Inside the wrist's box a small gearmotor turns the hand, and it needs something to hang on. Use the hand's roll axis, and the motor's front face as zero, plus forward.

The motor is 22 mm across, 82 long and weighs 160 g. Seen from the front, it sits 12.2 mm to the right of the roll axis and 26.1 above it. It has a 10 mm pilot, 2 long, and two M2.5 threads on a 17 mm circle, at 155° and 335°. Its pinion begins at 8.3. The pinion has its own bearings, and the motor only turns it through a loose key. The motor's shaft has 0.1 mm of play all round in the pinion's bore.

The box is 48 mm wide inside, centred on the roll axis, and its lid is 39 mm above that axis. A 26 mm spindle turns on the axis. The left wall has two countersunk M3 holes at +4, 23 and 33 mm up. The motor's reaction is up to 4.6 N m. It's dry in there. 60 a year.

Between motor face and pinion there are 8.3 mm, so the bracket is an 8 mm plate with 0.3 to spare. It is milled from 6061 and left bare, as the box is dry.

It spans the box, 47.8 mm wide, but is screwed to the left wall only. The 0.2 mm at the other side lets it drop in. Two M3 threads, 8 deep, sit in the middle of its edge. The reaction of 4.6 N m pulls one screw with at most about 4.6 / 0.0155 = 300 N, which is light for an M3. The pinion runs in its own bearings, but the motor's shaft binds in it if their axes lie more than 0.1 mm apart. So the drawing must hold the 10 mm hole to ±0.05 mm from the screwed edge and from the two M3 threads, and the bracket is screwed down with the pinion in its bearings and turning freely.

The lower edge is 14.5 mm above the roll axis and clears the spindle by 1.5. The top stays 0.5 under the lid. A 10 mm hole centres the motor. Its screw heads sink 3 mm into the front face, out of the pinion's way.

The part in CadQuery (millimetres):

```python
"""Roll motor bracket.

z runs forward along the roll axis, and the motor's front face lies at z = 18. Seen from the front, x points right and y up.
"""

import math
import cadquery as cq


def polar(radius, angle, centre=(0, 0)):
    return centre[0] + radius * math.cos(math.radians(angle)), centre[1] + radius * math.sin(math.radians(angle))


def ring(diameter, count, first=0, centre=(0, 0)):
    return [polar(diameter / 2, first + 360 * k / count, centre) for k in range(count)]


PITCH = {2.5: 0.45, 3: 0.5, 4: 0.7, 5: 0.8, 6: 1, 8: 1.25, 10: 1.5, 12: 1.75, 16: 2}
BOX_HALF = 28
BOX_Z = (-38, 40)
BOX_WALL = 4
ROLL_Z = 1
GEAR_MODULE = 0.8
GEAR_TEETH = 54
PINION_TEETH = 18
PINION_ANGLE = 65
PINION_AT = polar(GEAR_MODULE * (GEAR_TEETH + PINION_TEETH) / 2, PINION_ANGLE)
BRACKET_X = (18, 26)
SMALL_MOTOR_SCREWS = ring(17, 2, 155, PINION_AT)
BRACKET_SCREWS = (24, 34)


def tapped(body, size, depth, mouth, at):
    """A blind tapped hole; its core hole goes two pitches further."""
    core = round(size - PITCH[size] + 0.01, 1)
    return (
        body.copyWorkplane(mouth)
        .pushPoints(at)
        .circle(size / 2)
        .cutBlind(depth)
        .copyWorkplane(mouth)
        .pushPoints(at)
        .circle(core / 2)
        .cutBlind(depth + 2 * PITCH[size])
    )


def make_roll_bracket():
    half = BOX_HALF - BOX_WALL
    bottom, top = 14.5, BOX_Z[1] - ROLL_Z - 0.5
    back, front = BRACKET_X
    bracket = (
        cq.Workplane("XY", origin=(-half, bottom, back))
        .box(2 * half - 0.2, top - bottom, front - back, centered=False)
        .edges("|Z")
        .fillet(1)
        .copyWorkplane(cq.Workplane("XY", origin=(0, 0, front)))
        .pushPoints([PINION_AT])
        .hole(10)
        .copyWorkplane(cq.Workplane("XY", origin=(0, 0, front)))
        .pushPoints(SMALL_MOTOR_SCREWS)
        .cboreHole(2.9, 5, 3)
    )
    side = cq.Workplane("YZ", origin=(-half, 0, 0))
    return tapped(bracket, 3, 8, side, [(z - ROLL_Z, sum(BRACKET_X) / 2) for z in BRACKET_SCREWS])


result = make_roll_bracket()
```
